The aircraft stands on two tubular runners. At the front of the starboard runner a leg comes down to it, and this piece joins the two and takes the wear on the ground. Forty a year.

Datum: the point where the two middle lines meet, 36 mm above the ground. The runner is a round tube, 56 mm across, which starts 17 mm ahead of the datum and runs aft. The leg is a flat-oval tube, 116 × 56 mm with a 6 mm wall. It rises along the direction 0.41 forward, 0.56 inboard, 0.72 up. Its end is cut square 62 mm from the datum, and its long axis points aft and 30° up.

A hard landing puts 7.3 kN on this corner. Expect concrete, gravel and rain, and sliding touchdowns.

Two tubes meet here at a compound angle, inside a smooth body. At forty a year that suits PA12 sintered from powder, which needs no mould, and the material is tough against gravel.

The body is a round bar of 36 mm radius, so it touches the ground while the runner stays 8 mm clear. The sole under the runner and its glue is therefore about 7.5 mm thick, and it wears instead of the tube. The nose is rounded so that it rides over edges.

The leg enters an 80 mm deep socket with at least 14 mm of wall. The runner enters 192 mm. Both sockets leave 0.5 mm all round, for a gap-filling epoxy paste. With only 0.1 mm a tube might not go in: sintered PA12 holds about ±0.3 mm on these sizes and the tubes vary as well.

Along the leg the landing gives 7.3 × 0.72 = 5.3 kN. On the tube's end, 1,660 mm², that is 3.2 MPa, which PA12 bears easily.

Across the leg it gives 7.3 × 0.70 = 5.1 kN, which levers the leg in its socket. The socket's middle is 102 mm up the leg, so the moment is 0.52 kN m. At the mouth that makes 6 × 520,000 / 80² − 5,100 / 80 = 424 N on each millimetre of depth. Two walls share it, each 14 mm thick, at 15 MPa. In a slide, drag at a friction of 0.4 raises the push to 6.8 kN, the moment to 0.77 kN m and the stress to 23 MPa. Sintered PA12 breaks near 48 MPa, 2.1 times as much, and an aircraft's parts need 1.5. Walls of 8.5 mm would be too weak: the slide would put 37 MPa on them, and 48 MPa is only 1.3 times that. So the socket keeps its 14 mm all round, over its whole depth. Even so, look for cracks at the mouth after a hard landing.

The model, in CadQuery:

```python
"""Starboard front shoe."""

import math
import cadquery as cq

BOND = 0.5  # epoxy paste all round each tube; sintered PA12 holds about 0.3


def along(rows, at):
    """The row at a place between two rows, on curves that pass through all rows and never overshoot them."""
    k = max(i for i in range(len(rows) - 1) if i == 0 or rows[i][0] <= at)
    a, b = rows[k], rows[k + 1]
    h = b[0] - a[0]
    t = (at - a[0]) / h

    def slope(j, i):
        near = rows[max(j - 1, 0):j + 2]
        rates = [((q[i] - p[i]) / (q[0] - p[0]), q[0] - p[0]) for p, q in zip(near, near[1:])]
        (p, hp), (q, hq) = rates[0], rates[-1]
        return 3 * (hp + hq) / ((2 * hq + hp) / p + (hq + 2 * hp) / q) if p * q > 0 else 0

    return (at, *((1 + 2 * t) * (1 - t) ** 2 * a[i] + t * (1 - t) ** 2 * h * slope(k, i) + t * t * (3 - 2 * t) * b[i] + t * t * (t - 1) * h * slope(k + 1, i) for i in range(1, len(a))))


def ellipse_section(z, long, deep, fullness=2):
    """A closed outline at height z; a fullness of 2 gives an ellipse."""
    handle = (2 ** (-1 / fullness) - 0.5) * 8 / 3
    a, b = long / 2, deep / 2
    quadrants = [
        [(0, -b), (handle * a, -b), (a, -handle * b), (a, 0)],
        [(a, 0), (a, handle * b), (handle * a, b), (0, b)],
        [(0, b), (-handle * a, b), (-a, handle * b), (-a, 0)],
        [(-a, 0), (-a, -handle * b), (-handle * a, -b), (0, -b)],
    ]
    return cq.Wire.assembleEdges([cq.Edge.makeBezier([cq.Vector(x, y, z) for x, y in q]) for q in quadrants])


def lofted(rows, start, end, steps=24):
    """A solid through closely spaced sections from one row to the next."""
    places = [start + (end - start) * k / steps for k in range(steps + 1)]
    return cq.Solid.makeLoft([ellipse_section(*along(rows, z), 3.4) for z in places])


SKID_Z, SKID_D = 36, 56
BOW_SECTION = (56, 116)
BOW_ANGLE = math.radians(56)
BOW_X, BOW_Z, BOW_RAKE = 2510, 585, math.radians(30)  # x and z of the cross member, rake of the legs

SHOE_R = SKID_Z
LEG_SHORT = 62
LEG_SOCKET = 80
RUNNER_X = BOW_X + 300

# z up the leg, x along the section's long axis
leg = cq.Plane(
    origin=(0, 0, 0),
    xDir=(math.cos(BOW_RAKE), 0, math.sin(BOW_RAKE)),
    normal=(
        -math.sin(BOW_RAKE) * math.sin(BOW_ANGLE),
        -math.cos(BOW_ANGLE),
        math.cos(BOW_RAKE) * math.sin(BOW_ANGLE),
    ),
)

# Joins a starboard leg to its runner and takes the wear; about the point where their middles meet
ends = [(-82, 4), (-76, 18), (-58, 31), (-30, SHOE_R), (150, SHOE_R), (175, SKID_D / 2 + 2)]
runner = (
    cq.Workplane("XY")
    .polyline([(ends[0][0], 0), *ends, (ends[-1][0], 0)])
    .close()
    .revolve(360, (0, 0, 0), (1, 0, 0))
)

waist = [(2, 110, 46), (LEG_SHORT - 14, 150, 90), (LEG_SHORT + LEG_SOCKET, BOW_SECTION[1] + 30, BOW_SECTION[0] + 32)]  # at least 14 of wall round the leg's socket
lower, upper = [lofted(waist, a[0], b[0]).moved(leg.location) for a, b in zip(waist, waist[1:])]
stem = cq.Workplane(obj=lower).union(cq.Workplane(obj=upper), clean=False, tol=1e-4)

# the bows' section, its long axis along x
flat_oval = (
    cq.Sketch()
    .rect(BOW_SECTION[1] + 2 * BOND, BOW_SECTION[0] + 2 * BOND)
    .vertices()
    .fillet(BOW_SECTION[0] / 2 - 1 + BOND)
)
socket = cq.Workplane(leg).workplane(offset=LEG_SHORT).placeSketch(flat_oval).extrude(200)

start = RUNNER_X - (BOW_X + (BOW_Z - SKID_Z) * math.tan(BOW_RAKE))
bore = cq.Workplane("YZ", origin=(start, 0, 0)).circle(SKID_D / 2 + BOND).extrude(400)

result = runner.union(stem, clean=False).cut(socket, clean=False).cut(bore, clean=False)
```
